A roller of a pool robot turns in the plastic end wall of the chassis, under water and never greased. Its plain bearing is wanted, 48,000 a year.

All positions are from the outer face of the chassis boss, along the roller's axis.
- Housing: a moulded bore, 40.94 mm at the face, narrowing inward by 0.6° a side, right through the wall, about 11.8 mm. Two opposite notches, 48 mm across, 4.4 mm wide and 4 mm deep.
- Collar: a ring of the chassis round the boss, 57.4 mm inside at its mouth and 62 mm outside. It ends 1.5 mm outside the face at the two rollers that carry the belt named below, and 12.1 mm outside it at the other two.
- Journal: glass-filled polypropylene, 35.73 mm at the face, narrowing inward by the same 0.6°.
- The roller's end turns 13.5 mm inside the face.
- A toothed pulley begins 1.9 mm outside it. Its belt, 55.5 mm across the back, runs from 2.5 mm outward and may wander; it must not rub on the chassis.
- Radial load: 150 N at 45 rpm, 300 N when jammed.
- Chlorinated water with fine grit.

Water is the only lubricant, so the bush is acetal, which slides well on filled polypropylene and hardly swells. The pressure is low: 150 / (36 × 14.6) = 0.29 MPa at 0.085 m/s.

Housing and journal both taper by 0.6°, so the bush does too, inside and out, and comes from the mould ready to fit. The outside is 41 mm at the boss face, a press of 0.06 mm. Once pressed in, the bore keeps over 0.2 mm of clearance along its whole length, enough for water and fine grit to pass.

A press fit in plastic relaxes. Two lugs, 46 mm across and 4 mm wide, therefore sit in the notches and keep the bush from turning.

The flange is 56 mm across, just over the belt's back, and 1.5 mm thick. It stops the bush at the face and guides the belt's inner edge, and leaves 0.4 mm to the pulley. A chassis collar that ends 1.5 mm outside the face is flush with the flange's outer side, so a belt that runs against the flange also rubs on the collar where it leaves the pulley. A flange 0.5 mm thicker would run into the pulley. The chassis designer is therefore asked to shorten the collar by 0.5 mm at the two rollers that carry this belt, to end 1 mm outside the face; the flange then holds the belt 0.5 mm clear of it. Inward the bush is 13.1 mm long, also 0.4 mm short of the roller.

The bearing wall is 2.5 mm. Long exposure to chlorine has to be tested.

The model, in build123d:

```python
"""Bush. z runs outward along the roller's axis from the robot's middle; the boss face is at z = 186.5."""

import functools
import math
from build123d import *

UP = (0, 0, 1)
DOWN = (0, 0, -1)
DRAFT = 0.6  # the least draft of a moulded face, in degrees
BUSH_BORE = 36.05
BUSH_D = 41
BUSH_FLANGE_D = 56
BUSH_IN = 173.4
BUSH_SEAT = 186.5
BUSH_OUT = 188


def facing(at, way):
    """A work plane whose x lies level."""
    return Plane(at, x_dir=(0, 1, 0) if abs(way[0]) > 0.9 else (1, 0, 0), z_dir=way)


def peg(at, way, d, length, draft=DRAFT, mode=Mode.ADD):
    """A round boss that starts d across and narrows by its draft."""
    with Locations(facing(at, way)):
        foot = (Align.CENTER, Align.CENTER, Align.MIN)
        if draft:
            Cone(d / 2, d / 2 - length * math.tan(math.radians(draft)), length, align=foot, mode=mode)
        else:
            Cylinder(d / 2, length, align=foot, mode=mode)


def hole(at, way, d, length, draft=0):
    peg(at, way, d, length, draft, Mode.SUBTRACT)


def drafted(outline, at, way, length, angle=DRAFT, mode=Mode.ADD):
    """An outline set down at a point and drawn out along way; it narrows by its draft."""
    with BuildPart() as feature:
        extrude(outline, length, dir=UP)
        if angle:
            draft(feature.faces().sort_by(Axis.Z)[1:-1], Plane.XY, angle)
    add(feature.part.moved(Location(facing(at, way))), mode=mode)


def pad(at, way, w, h, length, r=0, draft=DRAFT, mode=Mode.ADD):
    """A rib or block, w by h with corners r, that narrows by its draft."""
    with BuildSketch() as outline:
        RectangleRounded(w, h, r) if r else Rectangle(w, h)
    drafted(outline.sketch, at, way, length, draft, mode)


def bush(bore, d, flange_d, start):
    """A keyed bush that runs in water; its flange guides the drive belt's inner edge."""
    with BuildPart() as part:
        peg((0, 0, BUSH_SEAT), UP, flange_d, BUSH_OUT - BUSH_SEAT)
        peg((0, 0, BUSH_SEAT), DOWN, d, BUSH_SEAT - start)
        chamfer(part.edges().group_by(Axis.Z)[0], 0.4)
        pad((0, 0, BUSH_SEAT), DOWN, d + 5, 4, 3)
        hole((0, 0, BUSH_OUT), DOWN, bore, BUSH_OUT - start, DRAFT)
        chamfer(part.edges().filter_by(GeomType.CIRCLE).filter_by(lambda e: e.radius < bore / 2 + 0.01), 0.4)
    return part.part


@functools.cache
def make_bush():
    return bush(BUSH_BORE, BUSH_D, BUSH_FLANGE_D, BUSH_IN)


result = make_bush()
```
